- Reinforces the 1.2 mm deck of a robot's base from below, around a service hatch.
- Datum: middle of the deck, y toward the rear.
- Skin: side walls' inner faces at x = ±198.8, corner radius 2.8. Front panel's inner face at y = -298.8.
- Hatch opening: 326 x 406, centred at y = -48. A ledge is welded underneath, lapping 10 round it.
- Rack: four M8 bolts at x = ±182, y = -222 and 186, with weld nuts below.
- Column: M5 screws at x = ±36, y = -290 and -278; M5 at x = ±75, y = -273; cables at (0, -284).
- Load: 130 N up at each rack bolt when people lift the 52 kg robot by its rack.
- Quantity: 200 a year.

The rack bolts would pull on thin skin right beside a large opening. A 1.5 mm DC01 plate spot welded under the deck makes 2.7 mm there and spreads the pull. It is laser cut flat, in one piece, so all holes keep their places.

It is 388 mm wide, which leaves 4.8 mm to each side wall and clears the corner radius. Its front edge meets the panel and is welded to it. Behind the hatch a strip of 20 mm is enough for the ledge. Only two arms, 28 mm wide, run on to y = 205 to take the rear bolts; the sheet between them is cut away to save weight.

Nut holes are 10.5 mm for the weld nuts' pilots. The M5 holes are 6.6 mm, for play after welding.

The model, in build123d:

```python
"""Deck frame."""

from build123d import *

BASE_L = 600
SKIN = 1.2
HATCH_W = 326
HATCH_L = 406
HATCH_Y = -48
FRAME_T, FRAME_W, FRAME_END, FRAME_SIDE = 1.5, 388, 205, 28  # doubler under the deck
LEDGE = 20
FRAME_X = 182
RACK_BOLT_Y = (-222, 186)
COLUMN_Y = -284
FOOT_SCREWS = (72, 12)
SEAT_SCREWS = [(x, -273) for x in (75, -75)]
CABLE_CLEAR = 20
CLEAR = {3: 3.4, 4: 4.5, 5: 5.5, 6: 6.6, 8: 9}  # ISO 273
WELD_NUT_HOLE = 10.5  # DIN 929 M8
SIDES = (1, -1)


def grid(across, along, at=(0, 0)):
    """The corners of a hole pattern; two holes if one of its sizes is 0."""
    return [(at[0] + x, at[1] + y) for x in sorted({-across / 2, across / 2}) for y in sorted({-along / 2, along / 2})]


RACK_BOLTS = [(side * FRAME_X, y) for side in SIDES for y in RACK_BOLT_Y]


def circles(d, points):
    """Round holes of one size."""
    with BuildSketch() as holes:
        with Locations(*points):
            Circle(d / 2)
    return holes.sketch


front = SKIN - BASE_L / 2
with BuildPart() as frame:
    with BuildSketch():
        with Locations((0, (front + FRAME_END) / 2)):
            RectangleRounded(FRAME_W, FRAME_END - front, 5)
        with Locations((0, HATCH_Y)):
            RectangleRounded(HATCH_W, HATCH_L, 5, mode=Mode.SUBTRACT)
        with Locations((0, FRAME_END)):
            RectangleRounded(FRAME_W - 2 * FRAME_SIDE, 2 * (FRAME_END - HATCH_Y - HATCH_L / 2 - LEDGE), 10, mode=Mode.SUBTRACT)
        add(circles(WELD_NUT_HOLE, RACK_BOLTS), mode=Mode.SUBTRACT)
        add(circles(CLEAR[6], SEAT_SCREWS + grid(*FOOT_SCREWS, (0, COLUMN_Y))), mode=Mode.SUBTRACT)
        add(circles(CABLE_CLEAR, [(0, COLUMN_Y)]), mode=Mode.SUBTRACT)
    extrude(amount=FRAME_T)

result = frame.part
```
